Each drive wheel of a cleaning robot hangs on a plastic arm that swings 27.5 degrees about a pin, and this pin is the part wanted, at 600,000 a year. Measured along its axis from the arm's outer face, the arm has a reamed 5.08 mm bore from 0 to 27 mm, and the fixed plastic frame a 4.96 mm hole from 27.2 to 39.5 mm, where the frame ends. Outside the arm's face there is a channel 9.4 mm wide and 7 mm deep. When the robot drops off a threshold the pin is bent by up to 2 N m where it leaves the frame, and neither arm nor pin may work loose sideways.

Bending decides this one. A 5 mm shank has a section modulus of 12.3 mm³, so 2 N m gives 163 MPa, roughly half of what cold-headed C10C yields at. The same 5 mm is a press fit in the frame's 4.96 mm hole and a running fit in the arm's 5.08 mm bore, so one plain diameter serves both and the pin itself doesn't turn.

Heading forms the head without cutting, which suits the quantity. The head is 8 mm across and 1.5 mm high, low enough to lie in the arm's channel, and keeps the arm on.

At the other end the pin stands 2.5 mm out of the frame. A groove 0.75 mm wide and 4 mm across, starting at 39.6 mm, takes a standard retaining clip, so the press fit isn't alone in holding it. The groove lies beyond the frame, where there is no bending. The tip is chamfered by 0.4 mm to start it in the hole.

The model, in OpenSCAD:

```openscad
// Pivot pin.

$fn = 96;

SKIN = 2.5;
GROOVE_W = 0.75;  // for DIN 6799 clips 4 and 5
FRAME_Z = -37;

function head_height(d) = max(1.2, 0.3 * d);

// The head bears on z = 0 and the shank points down; the groove takes a DIN 6799 clip of size 4.
module headed_pin(d, length, head, groove) {
    r = d / 2;
    rotate_extrude()
        polygon([
            [0, -length],
            [r - 0.4, -length],
            [r, 0.4 - length],
            [r, -groove - GROOVE_W],
            [2, -groove - GROOVE_W],
            [2, -groove],
            [r, -groove],
            [r, 0],
            [head / 2, 0],
            [head / 2, head_height(d)],
            [0, head_height(d)]
        ]);
}

headed_pin(d = 5, length = SKIN - FRAME_Z + 2.5, head = 8, groove = SKIN - FRAME_Z + 0.1);
```
